Design the part that closes the magnetic circuit round a trip coil in a circuit breaker, from a fixed core at the bottom to a 5.5 mm plunger at the top; 600,000 are needed a year. Heights are from the coil's lower end and depths from its axis: the coil is 13.1 mm across and 14.25 high, the core's 5.6 mm knurled seat starts 1.4 below it on a flange, a plastic guide tube 7.1 mm across leaves at the top round the plunger, and a coil lead rises 4.8 mm behind the axis. The housing is 14.5 mm wide inside and locates the part between ribs 6.6 and 8.0 mm ahead of the axis, the inner ribs standing from 0.1 below to 15.1 above, and the coil gives 504 ampere-turns at 24 A across a 4 mm air gap.

Flux must return from core to plunger with little loss, and the part must hold both in line. I bend a U from 1.2 mm soft steel strip, DC01, 14.3 mm wide, which leaves 0.1 mm to each housing wall.

The strip can be thin. At 24 A the gap sees about 4π × 10⁻⁷ × 504 / 0.004 = 0.16 T. Gathered from the plunger's 23.8 mm² into 17.2 mm² of strip, that is 0.22 T, far from saturation.

The web sits between the ribs with 0.1 mm on each face, and the arms straddle the inner ribs with 0.1 mm at each end, so the housing locates the U without a fastener. The arms end 4.4 mm behind the axis, 0.4 mm short of the coil's lead.

The lower hole is 5.5 mm, a press fit on the core's knurl. The upper one is 7.2 mm, to pass the guide tube. Both are sized in line after bending, as bends shift them.

CAD program (FreeCAD, mm):

```python
"""Yoke. The coil's axis stands at x = 0, y = -31.5, and its lower end at z = -2.2; ahead is -y."""

import FreeCAD as App
import Part
from FreeCAD import Vector

PITCH = 17.5
WALL = 1.5
SIDE = PITCH / 2
ROOM = SIDE - WALL  # half the width inside
MAGNET_Y = -31.5
YOKE = (-39.4, -3.6, -27.1, 14.2)  # outside: y, z, y, z
YOKE_T, YOKE_EYE = 1.2, 7.2
CORE_D = 5.5


def block(y0, z0, y1, z1, width, radius):
    """A box centred on x = 0, with its two edges along x at y0 rounded."""
    box = Part.makeBox(width, y1 - y0, z1 - z0, Vector(-width / 2, y0, z0))
    edges = [
        e for e in box.Edges
        if abs(e.CenterOfMass.x) < 1e-6 and abs(e.CenterOfMass.y - y0) < 1e-6
    ]
    return box.makeFillet(radius, edges)


y0, z0, y1, z1 = YOKE
width = 2 * ROOM - 0.2
bend = 0.8  # radius inside the bends

outside = block(y0, z0, y1, z1, width, bend + YOKE_T)
inside = block(y0 + YOKE_T, z0 + YOKE_T, y1 + 1, z1 - YOKE_T, width + 2, bend)
core_hole = Part.makeCylinder(CORE_D / 2, 5, Vector(0, MAGNET_Y, -5))
eye = Part.makeCylinder(YOKE_EYE / 2, 5, Vector(0, MAGNET_Y, 10))

result = outside.cut(inside).cut(core_hole).cut(eye)
Part.show(result)
```
